This plate closes the left side of a belt pulley's housing and holds one pulley bearing. Datum: the pulley axis, where it crosses the housing's side face; "out" is away from the housing.

- Housing: side face from 37 mm below to 34 above; 48 mm bore; five M4 threads on a 28 mm radius, the first straight below.
- Bearing 20 × 37 × 9, from 5.5 mm in to 3.5 mm out, with 0.2 mm end float. Its 20 mm journal ends 6 mm out.
- A coupling turns from 14 mm out.
- Motor bracket: four M4 on a 70 mm circle, at 45°.
- End cover, 34 mm from the axis, to the left as seen from outside: two M4, 4 mm out, 29 below and 20.5 above.
- Rail end, 39 mm the other way: a 4.5 mm hole for a bumper's stem, 4.3 out, 28.8 above. Nuts must enter side slots at axis height and 31.2 below.
- Bearing load 160 N. 3,000 a year.

Many features on one flat piece, 3,000 times a year: that is a die casting, in A380. Only the fits, holes and threads are cut afterwards.

The important fit is bearing to housing. A 5.5 mm spigot, 47.96 mm across, enters the 48 mm bore, and the 37 mm bearing seat is bored inside it in the same set-up, so the two are concentric. The seat is 9.2 mm deep, which gives the bearing its 0.2 mm of float.

The plate is 10 mm thick and stays 4 mm clear of the coupling. Pockets 6 mm deep behind and a 4 mm dish in front keep the walls even; five bosses in the dish take the screws, and a rib runs from each toward the shaft. Behind the bearing's relief only 1.8 mm of floor is left, which is enough because the belt loads it radially.

Two notches at the rail end let nuts into the side slots.

CAD program (CadQuery, mm):

```python
"""Side plate left."""

import math
import cadquery as cq

PITCH = {3: 0.5, 4: 0.7, 5: 0.8, 6: 1.0, 8: 1.0}
CLEAR = {3: 3.4, 4: 4.5, 5: 5.5, 6: 6.6}  # ISO 273 medium
COUNTERBORE = {4: 8, 5: 9.5}
SLIP = 0.04
LEAD_IN = 0.4
END_FLOAT = 0.2
SAW_PLAY = 0.4  # keeps the plate clear of the rail's sawn end
DRAFT, CORE_DRAFT = 1.5, 4
SIDES = (-1, 1)


def ring(r, count, first=0):
    turns = [math.radians(first + k * 360 / count) for k in range(count)]
    return [(r * math.cos(a), r * math.sin(a)) for a in turns]


RAIL_W = 60
SIDE_SLOTS = (5.8, 37)
AXIS_Z, BLOCK_IN, BLOCK_OUT, BLOCK_TOP, BLOCK_BEVEL = 37, 39, 34, 34, 3
BODY_W = 40
BODY_BORE = 48
PLATE_T, PLATE_IN = (RAIL_W - BODY_W) / 2, BLOCK_IN - SAW_PLAY
SPIGOT_H, DISH_R, DISH_DEPTH, DISH_SLOPE, PLATE_SINK, PLATE_BOSS_R = 5.5, 27.5, 4, 1.5, 4, 5.4
PLATE_SCREW_R, PLATE_SCREW_COUNT = 28, 5
PLATE_SCREWS = ring(PLATE_SCREW_R, PLATE_SCREW_COUNT, -90)
SERVO_HOLES = ring(35, 4, 45)  # M4 on the 70 circle of a 60 mm servo flange
DISH_RIB = [(12, 3, 0.4), (24, 5, 3.2)]  # radius, half width, height
NUT_NOTCH = (4.5, 6.4, 5)  # lets nuts into the side slots
PLATE_POCKETS = [[(-36, -6), (-36, -26), (-29, -26), (-29, -20.5), (-21.5, -20.5), (-26, -13.5), (-32, -13.5), (-32, -6)],
                 [(-36, 6), (-31.8, 6), (-31.8, -4), (-28.3, -4), (-28.3, 8), (-22.5, 20), (-29, 20), (-29, 25), (-36, 25)],
                 [(-32, -34), (-5, -34), (-5, -29.3), (-20.5, -21.5), (-20.5, -29), (-32, -29)],
                 [(5, -34.5), (27.5, -34.5), (27.5, -28.5), (21, -28.5), (21, -21.5), (5, -29.3)],
                 [(31.7, 17), (24, 17), (28.3, 6), (28.3, -4), (31.7, -4)],
                 [(31.5, -25), (31.5, -13), (27.5, -13), (23.5, -18.5)],
                 [(-29, 28.2), (31.7, 28.2), (31.7, 31.7), (-29, 31.7)]]
PLATE_POCKET_DEPTH = 6
PULLEY_BEARING, BEARING_AT = (20, 37, 9), 14.5  # 6904
SEAT_DEPTH = SPIGOT_H + BEARING_AT + PULLEY_BEARING[2] + END_FLOAT - BODY_W / 2
RELIEF_D, RELIEF_DEPTH, SHAFT_HOLE_D = 31, 0.5, 21
COVER_SCREWS = [(s * 24, z) for z in (-29, 20.5) for s in SIDES]
COVER_THREAD = 7.2
BUMPER_Y = 24.3
BUMPER_Z = 28.8
STEM_D = 4.5
STEM_L = 6


def rounded(corners, r):
    """A workplane with the outline through corners (x, y), all rounded."""
    wire = cq.Wire.makePolygon([cq.Vector(x, y, 0) for x, y in corners], close=True)
    return cq.Workplane("XY").add(wire.fillet2D(r, wire.Vertices())).toPending()


def turned(corners):
    """Revolves corners (radius, z) about z."""
    return cq.Workplane("XZ").polyline(corners).close().revolve(360, (0, 0), (0, 1))


def drilled(d, depth):
    return turned([(0, 0), (d / 2, 0), (d / 2, -depth), (0, -depth - 0.3 * d)])


def tap_drill(d, depth):
    """Diameter and depth of the hole under a blind thread."""
    return d - PITCH[d], depth + 2 * PITCH[d]


def tapped(d, depth):
    return drilled(*tap_drill(d, depth)).union(cq.Workplane("XY").circle(d / 2).extrude(-depth))


def make_side_plate_right():
    """The right-hand plate, lying on its inner face, with y up the block."""
    floor = PLATE_T - DISH_DEPTH
    plate = (
        cq.Workplane("XY")
        .polyline([(-PLATE_IN, -AXIS_Z), (BLOCK_OUT, -AXIS_Z), (BLOCK_OUT, BLOCK_TOP), (-PLATE_IN, BLOCK_TOP)])
        .close()
        .extrude(PLATE_T, taper=DRAFT)
        .faces(">Z").edges(">Y").chamfer(BLOCK_BEVEL)
        .faces(">Z").edges("<Y").fillet(1)
    )
    pilot = (BODY_BORE - SLIP) / 2
    spigot = cq.Workplane("XY").circle(pilot).extrude(-SPIGOT_H).faces("<Z").edges().chamfer(LEAD_IN)
    plate = plate.union(spigot)

    # Dish with five bosses, and a rib that falls from each toward the shaft
    dish = turned([(0, floor), (DISH_R - DISH_SLOPE, floor), (DISH_R, PLATE_T), (0, PLATE_T)])
    dish = dish.faces("<Z").edges().fillet(1)
    boss_h = DISH_DEPTH + 1
    boss = turned([(0, -boss_h), (PLATE_BOSS_R + 0.8, -boss_h), (PLATE_BOSS_R, 0), (0, 0)])
    for x, y in PLATE_SCREWS:
        dish = dish.cut(boss.translate((x, y, PLATE_T)))
    (r1, w1, h1), (r2, w2, h2) = DISH_RIB
    rib = (
        cq.Workplane("YZ")
        .workplane(offset=r1)
        .polyline([(w1 + 0.2, floor - 0.5), (w1 - 0.4 * h1, floor + h1), (0.4 * h1 - w1, floor + h1), (-w1 - 0.2, floor - 0.5)])
        .close()
        .workplane(offset=r2 - r1)
        .polyline([(w2 + 0.2, floor - 0.5), (w2 - 0.4 * h2, floor + h2), (0.4 * h2 - w2, floor + h2), (-w2 - 0.2, floor - 0.5)])
        .close()
        .loft()
    )
    for k in range(PLATE_SCREW_COUNT):
        dish = dish.cut(rib.rotate((0, 0, 0), (0, 0, 1), -90 + k * 360 / PLATE_SCREW_COUNT))
    plate = plate.cut(dish)

    sink_r = COUNTERBORE[4] / 2
    sink = turned([(0, -PLATE_SINK), (sink_r - 0.35, -PLATE_SINK), (sink_r, 0), (0, 0)])
    for x, y in PLATE_SCREWS:
        plate = plate.cut(sink.translate((x, y, PLATE_T)))

    a, b = NUT_NOTCH[0], NUT_NOTCH[1] / 2
    notch = rounded([(-a, -b), (a, -b), (a, b), (-a, b)], 1.2).extrude(-NUT_NOTCH[2], taper=CORE_DRAFT)
    for z in SIDE_SLOTS:
        plate = plate.cut(notch.translate((-PLATE_IN, z - AXIS_Z, PLATE_T)))

    # Cored from behind: pockets
    for corners in PLATE_POCKETS:
        pocket = rounded(corners, 1.5).extrude(PLATE_POCKET_DEPTH, taper=CORE_DRAFT)
        plate = plate.cut(pocket.faces(">Z").edges().fillet(0.8))

    # Bearing seat with its lead-in, relief and shaft hole
    seat_r, seat_floor = PULLEY_BEARING[1] / 2, SEAT_DEPTH - SPIGOT_H
    plate = plate.cut(turned([
        (0, -SPIGOT_H),
        (seat_r + LEAD_IN, -SPIGOT_H),
        (seat_r, LEAD_IN - SPIGOT_H),
        (seat_r, seat_floor),
        (RELIEF_D / 2, seat_floor),
        (RELIEF_D / 2, seat_floor + RELIEF_DEPTH),
        (SHAFT_HOLE_D / 2, seat_floor + RELIEF_DEPTH),
        (SHAFT_HOLE_D / 2, PLATE_T),
        (0, PLATE_T),
    ]))

    plate = plate.cut(cq.Workplane("XY").pushPoints(PLATE_SCREWS).circle(CLEAR[4] / 2).extrude(PLATE_T))
    plate = plate.cut(cq.Workplane("XY").pushPoints(SERVO_HOLES).circle(4 / 2).extrude(PLATE_T))

    cover_thread = tapped(4, COVER_THREAD).rotate((0, 0, 0), (0, 1, 0), 90)
    for y, z in COVER_SCREWS:
        if y > 0:
            plate = plate.cut(cover_thread.translate((BLOCK_OUT, z, y - BODY_W / 2)))
    bumper_hole = drilled(STEM_D, STEM_L + 1).rotate((0, 0, 0), (0, 1, 0), -90)
    return plate.cut(bumper_hole.translate((-PLATE_IN, BUMPER_Z, BUMPER_Y - BODY_W / 2)))


result = make_side_plate_right().mirror("YZ")
```
